The timer at the right end of a starter needs a rear housing; 20,000 a year. Zero is the rail's centre line at the foot's rear, midway across the timer; x right, y up, z out.

- Rail: EN 60715, 35 x 7.5, lips' front at z 5. It must tilt off by 5 degrees.
- Catch, below: 9 x 3.3 mm, travel 2.8 mm, sprung with up to 12 N against a 2.5 mm pin at y −32.5.
- Contactor at x −11.3: its foot has a 1.8 mm side rim, open at y 22.5 to 30.1, and, from z 5 outward, a ridge 2.3 mm thick at y −37 to −42, with a 0.6 mm lip on its far side at y −39.8 to −42. These are the ridge's sizes at z 5; its faces have 0.5 degrees of draft, narrowing outward. The timer is pushed 4.3 mm up to hook on.
- Front shell: 22.4 mm wide, reaches back to z 12, with side slits at z 54 to 56.5, 26 to 37.3 mm above and below centre.
- Circuit board: 1.6 mm thick, right face at x −6.5, rear edge at z 24, ends at y ±37.9.
- Terminals: two rows, backs at z 93.3 free at y ±20.5, pushed by a screwdriver.

One injection moulding in flame-retardant nylon holds the board and the shell, backs the terminals, and hooks on to rail and contactor. The nylon is unfilled, because the claw must spring over the contactor's ridge.

Above the rail, three fixed hooks, 4 mm wide, reach 2 mm behind the lip. Below, the catch runs in a tunnel 9.7 mm wide. The recess is relieved by 2.6 mm behind the lower lip, which gives the foot room to tilt off.

On the left, a toe enters the opening in the contactor's rim. Pushed up, it sits behind the rim while the claw snaps over the ridge, so no screws are needed.

The side walls stop at z 22. From z 12 they are set back to about 1.4 mm, so that the shell overlaps them by 10 mm. Four corner ribs end in barbs for its slits.

Two posts rise 86 mm from the floor to the backs of the terminals, each stiffened by a rib, and carry the screwdriver's push to the foot. Grooves, 1.8 mm wide at the mouth, locate the board.

The part in CadQuery (millimetres):

```python
"""Timer base. Pushed up along the star contactor, its toe goes behind the rim of that foot, and its claw snaps over the lower ridge."""

from math import radians, tan
import cadquery as cq

DRAFT = 0.5
FOOT, FLOOR, RIM = 5, 7, 1.8
RAIL_RECESS = 35.3
HOOK_TIP = 15.5
LIP_SLOT = 1.3
TIMER_HOOK_X = (-6, 0, 6)
RECESS_LAND, RECESS_RELIEF = 1.2, 2.6
CATCH_W = 9
CATCH_Z = (1.5, 4.8)
CATCH_TRAVEL = 2.8
CATCH_SHOULDER = -18.8
CATCH_PIN_Y = -32.5
CATCH_PIN_D = 2.5
BASE_Y = 37
FLANGE_Y = 45.5
RIDGE_W, RIDGE_LIP, RIDGE_Y = 2.3, 0.6, (39.8, 42)
LATCH_PLAY = 0.2
POCKET_Y = 22.5
TOE_Y = (27, 30, 33.5)
CLAW_TOP = 30
BOARD_T = 1.6
TIMER_HALF = 11.2
TIMER_Y = 40
PANEL_Y = 38.3
TIMER_BAND = 12
TIMER_JOINT = 54
TIMER_BOARD_X = -6.5
TIMER_BOARD_Z = (24, 105.5)
BOARD_Y = 37.9
TONGUE_Z = 93.3
TIMER_SLIT_Y = (26, 37.3)
TIMER_BARB_Y = (27, 35)
SIDE_VIEW, END_VIEW = "YZ", "XZ"


def lean(length):
    return length * tan(radians(DRAFT))


def prism(outline, start, end, angle=DRAFT, plane="XY"):
    """Extrudes an outline that has its full size at start, and narrows towards end."""
    return cq.Workplane(plane).workplane(offset=start).polyline(outline).close().extrude(end - start, taper=angle)


def block(x0, x1, y0, y1, start, end, angle=DRAFT, plane="XY"):
    return (
        cq.Workplane(plane)
        .workplane(offset=start)
        .center((x0 + x1) / 2, (y0 + y1) / 2)
        .rect(abs(x1 - x0), abs(y1 - y0))
        .extrude(end - start, taper=angle)
    )


def post(x, y, d, start, end, angle=DRAFT):
    return cq.Workplane("XY").workplane(offset=start).center(x, y).circle(d / 2).extrude(end - start, taper=angle)


def both_ends(body):
    return body.union(body.rotate((0, 0, 0), (0, 0, 1), 180))


def rail_foot(body, half, hooks, cored_to):
    """DIN foot in a block of the width 2 x half: recess, fixed hooks above, the catch's tunnel below.
    The lower wall is relieved behind the lip, so that the hooks lift off at a tilt of 5 degrees."""
    lip, slot = RAIL_RECESS / 2, CATCH_W / 2 + 0.35
    relief = [(-lip - lean(RECESS_LAND), FOOT - RECESS_LAND), (-lip - RECESS_RELIEF, 3), (-lip - RECESS_RELIEF - 0.1, 0)]
    recess = [(lip + lean(FOOT), 0), (lip, FOOT), (-lip, FOOT), *relief]
    body = body.cut(prism(recess, -half - 1, half + 1, 0, SIDE_VIEW))
    hook = [(lip + 1, 1), (lip + 1, FOOT - LIP_SLOT), (HOOK_TIP + 0.8, FOOT - LIP_SLOT), (HOOK_TIP, FOOT - LIP_SLOT - 0.7), (HOOK_TIP, 1)]
    for x in hooks:
        body = body.cut(block(x - 2.2, x + 2.2, HOOK_TIP - 0.2, lip, FLOOR, FOOT - LIP_SLOT, 0))
        body = body.union(prism(hook, x - 2, x + 2, 0, SIDE_VIEW))
    for side in (-1, 1):
        body = body.cut(both_ends(block(side * (slot + RIM), side * (half - RIM), POCKET_Y, cored_to, 0, FOOT)))
    return (
        body.cut(block(-slot, slot, 20, cored_to, 0, FOOT))
        .cut(block(-slot, slot, CATCH_Z[0] - 0.35, CATCH_Z[1] + 0.35, BASE_Y + 0.5, lip, plane=END_VIEW))
        .cut(block(-slot, slot, -FLANGE_Y - 1, -BASE_Y, 0, FOOT + 0.15))
        .cut(block(-slot - 1.5, slot + 1.5, CATCH_SHOULDER - CATCH_TRAVEL, -lip + 1, 0, FOOT))
        .union(post(0, CATCH_PIN_Y, 5.5, FLOOR, FLOOR + 2.5))
        .cut(post(0, CATCH_PIN_Y, CATCH_PIN_D, FLOOR + 2.5, FOOT - 1, 0))
    )


half, x, (low, high), (heel, instep, toe) = TIMER_HALF, TIMER_BOARD_X, RIDGE_Y, TOE_Y
rim, stem, lip, barb = -half - RIM - 0.25, -half - RIDGE_W - 0.2, -half - RIDGE_W - RIDGE_LIP - 0.2, TIMER_JOINT + LATCH_PLAY

# claw
base = block(lip - 1.3, 1.3 - half, -high - 3, 0.5 - TIMER_Y, FOOT, CLAW_TOP).union(
    block(lip - 1.3, stem + 0.6, -high - 3, -38, FOOT, CLAW_TOP)
)

# channel for the ridge, with a sloped lead-in
lead_in = [(-half, -BASE_Y), (lip - 0.6, -BASE_Y), (stem + 0.8, -1.2 - low), (-half, -1.2 - low)]
base = (
    base.cut(block(lip, -half, -high - 1.7, 0.05 - low, FOOT, CLAW_TOP))
    .cut(block(stem, -half, -high - 1.7, -BASE_Y, FOOT, CLAW_TOP))
    .cut(prism(lead_in, FOOT, CLAW_TOP))
)

# toe
base = base.union(block(rim - RIM, 1 - half, heel, instep, FOOT, 0)).union(block(rim - RIM, rim, heel, toe, FOOT, 0))

# body
base = (
    base.union(block(-half, half, -TIMER_Y, TIMER_Y, FOOT, 0))
    .union(block(-half, half, -TIMER_Y, TIMER_Y, FOOT, TIMER_JOINT))
    .cut(block(-9, 9, -PANEL_Y - 0.1, PANEL_Y + 0.1, TIMER_JOINT, FLOOR))
    .cut(block(-half - 1, half + 1, -PANEL_Y - 0.1, PANEL_Y + 0.1, TIMER_JOINT, 22))
)

hook = [(8.85, TIMER_JOINT), (9.75, TIMER_JOINT), (9.75, barb), (10.6, barb), (10.6, barb + 0.5), (9.7, barb + 2), (8.85, barb + 2)]
for side in (-1, 1):
    base = (
        base.cut(block(side * 9.8, side * (half + 1), -PANEL_Y - 0.1, PANEL_Y + 0.1, TIMER_JOINT, TIMER_BAND))
        .union(block(x + 1, 9, side * 19.1, side * 22.2, FLOOR, TONGUE_Z))  # carries the terminals
        .union(block(3.6, 6.2, side * 20, side * 30, FLOOR, 80))
        .union(block(x - BOARD_T - 1.6, x + 1.6, side * 35.5, side * 39, FLOOR, TIMER_BOARD_Z[0] + 5))
        .cut(block(x - BOARD_T - 0.1, x + 0.1, side * 35, side * (BOARD_Y + 0.1), TIMER_BOARD_Z[0] + 5, TIMER_BOARD_Z[0] - 0.5))
        # a rib in each corner, with a barb for the shell
        .union(both_ends(block(8.4, 10.2, side * TIMER_SLIT_Y[0], side * 39, FLOOR, TIMER_JOINT)))
        .union(both_ends(prism(hook, side * -TIMER_BARB_Y[0], side * -TIMER_BARB_Y[1], 0, END_VIEW)))
    )

result = rail_foot(base, half, TIMER_HOOK_X, PANEL_Y)
```
